- Keeps a loose fur sleeve out of the moving parts in an animated neck.
- It stands on an 8 mm steel plate, 122 wide, that turns with the neck. Datum: the middle of that plate's thickness, on the centre line.
- The sleeve's inward fold hangs directly above and beside it. At rest the fold's inside is about 122 to each side and 195 up.
- Inside the hoop: two hubs and the ends of their shaft reach 85 to each side, at 20 to 54 up.
- A swinging lever and a spring post pass at least 13 behind the hoop's plane, up to 96 to each side and 141 high. Their screw heads, which reach the 96, rise to 135.
- Load: slack fur only.
- 20 needed each year.

Only cloth bears on this piece, so strength doesn't size it. Its line has to lie between the fold and the machinery. I bend it from 6 mm mild steel rod, whose round surface won't cut the fur's backing.

The feet meet the plate's edges at 61 to each side, run outward and turn up through an 18 mm radius. The uprights stand 94 from the middle, so their inner side clears the hubs and the shaft by 6 mm. Outside, 25 mm remains to the resting fold.

The top lies 167 above the datum, higher than the lever, and the fold hangs about 25 mm above it. When the neck moves and the fold sinks, it settles on the hoop before it can drop beside the lever. The upper bends have a 40 mm radius, with a 108 mm straight between them, so the fur slides over without a corner to catch on. Rounder bends cut the corners too far: with a 74 mm radius the hoop's outside is only 85 from the middle at 135 high, so the screw heads on the lever and the spring post stand out 11 mm beyond it, and the sinking fold can reach them first. The 40 mm radius just covers the screw heads and leaves about 2 mm to the resting fold at the corners. The hoop is welded at both feet and primed with the plate.

The part in CadQuery (millimetres):

```python
"""Neck hoop, drawn lying flat: x runs across the neck and y up, from the middle of the plate's thickness."""

import cadquery as cq

NECK_Z = 855
THICK = 8
ROD = 6  # diameter
YOKE_NOSE = [(-145, 61), (-36, 61), (-24, 122), (2.5, 122), (2.5, 100), (13, 96), (13, 70), (40, 36)]
NECK_HOOP = (94, 985, 18, 40)  # half width, top above the floor, lower and upper bend radius: it keeps the sleeve's fold off the pitch lever and the spring
UCP_H = 33.3
YOKE_Z = NECK_Z - UCP_H - THICK
NECK_HOOP_Z = YOKE_Z + THICK / 2


def neck_hoop_path():
    """From one edge of the plate over the hubs to the other."""
    (half, top, foot, crown), start = NECK_HOOP, YOKE_NOSE[0][1]
    top = round(top - NECK_HOOP_Z, 2)
    return (
        cq.Workplane("XY")
        .moveTo(-start, 0)
        .lineTo(-half + foot, 0)
        .tangentArcPoint((-half, foot), relative=False)
        .lineTo(-half, top - crown)
        .tangentArcPoint((-half + crown, top), relative=False)
        .lineTo(half - crown, top)
        .tangentArcPoint((half, top - crown), relative=False)
        .lineTo(half, foot)
        .tangentArcPoint((half - foot, 0), relative=False)
        .lineTo(start, 0)
        .wire()
    )


result = (
    cq.Workplane("ZY", origin=(-YOKE_NOSE[0][1], 0, 0))
    .circle(ROD / 2)
    .sweep(neck_hoop_path())
)
```
